Sits on the tail rod of a small air cylinder, limits its forward stroke, and shows two inductive switches where the piston is.
- Rod: M6 thread with two flats 5 mm apart. The setting must hold at every half turn, and is locked with an M3 × 3 set screw from the side.
- Stop: a flat aluminium cover round an 8.2 mm hole. The part lands there with 190 N, at up to 0.5 m/s; a knock on the jaws can raise this to 480 N.
- Switches: one on either side, sensing faces 7.5 mm from the rod's axis, range 1 mm. Each must react to a short length of the part, not to all of it.
- Room: 17 mm across. Between the cover and the wall behind there are 14 mm, of which the stroke takes 6 mm.
- Dry hall with oil mist; 1,000 pieces a year.

Inductive switches see steel at their full range, so I use free-cutting steel, turned from bar and zinc plated against rust.

The part has two diameters. A rim 14 mm across and 2 mm wide passes the sensing faces at 0.5 mm, half their range. The hub is 11 mm across, 2 mm away from them, and stays unseen. Each switch thus reacts to a 2 mm ring.

The total length is 7 mm, 1 mm less than the room allows. The hub faces the cover and lands on a ring between 8.2 and 10.4 mm across: 480 / 32 = 15 MPa at the worst, which the aluminium bears. An M3 thread crosses the hub's 2.5 mm wall, and the set screw ends flush with the hub when it stands on a flat. The M6 is tapped last, to clear the burr of the cross hole.

The model, in CadQuery:

```python
"""Stop nut. A round nut that sets the opening; its rim is the switches' target. Origin: the rear face."""

import cadquery as cq

MOUTH = 0.5  # a countersink is so much wider than its hole
LEAD = 0.3  # lead-in chamfers
M3 = 3
TAIL_M = 6
NUT_D = 14
NUT_T = 7
NUT_RIM = 2
NUT_HUB_D = 11
LOCK_X = (NUT_RIM + NUT_T) / 2


def turned(profile):
    """A solid of revolution about X from its outline (x, diameter)."""
    return (
        cq.Workplane("XY")
        .polyline([(x, d / 2) for x, d in profile])
        .close()
        .revolve(360, (0, 0), (1, 0))
    )


NUT_OUTLINE = [
    (0, NUT_D - 2 * LEAD), (LEAD, NUT_D), (NUT_RIM, NUT_D),
    (NUT_RIM, NUT_HUB_D), (NUT_T - LEAD, NUT_HUB_D), (NUT_T, NUT_HUB_D - 2 * LEAD)]

# The threaded bore, countersunk at both ends
NUT_BORE = [
    (NUT_T, TAIL_M + MOUTH), (NUT_T - MOUTH / 2, TAIL_M),
    (MOUTH / 2, TAIL_M), (0, TAIL_M + MOUTH)]

# The lock screw's hole, from the bore out through the +Y side of the hub
lock_hole = (
    cq.Workplane("XZ", origin=(LOCK_X, 0, 0))
    .circle(M3 / 2)
    .extrude(-NUT_HUB_D / 2)
)

nut = turned(NUT_OUTLINE + NUT_BORE).cut(lock_hole)

result = nut
```
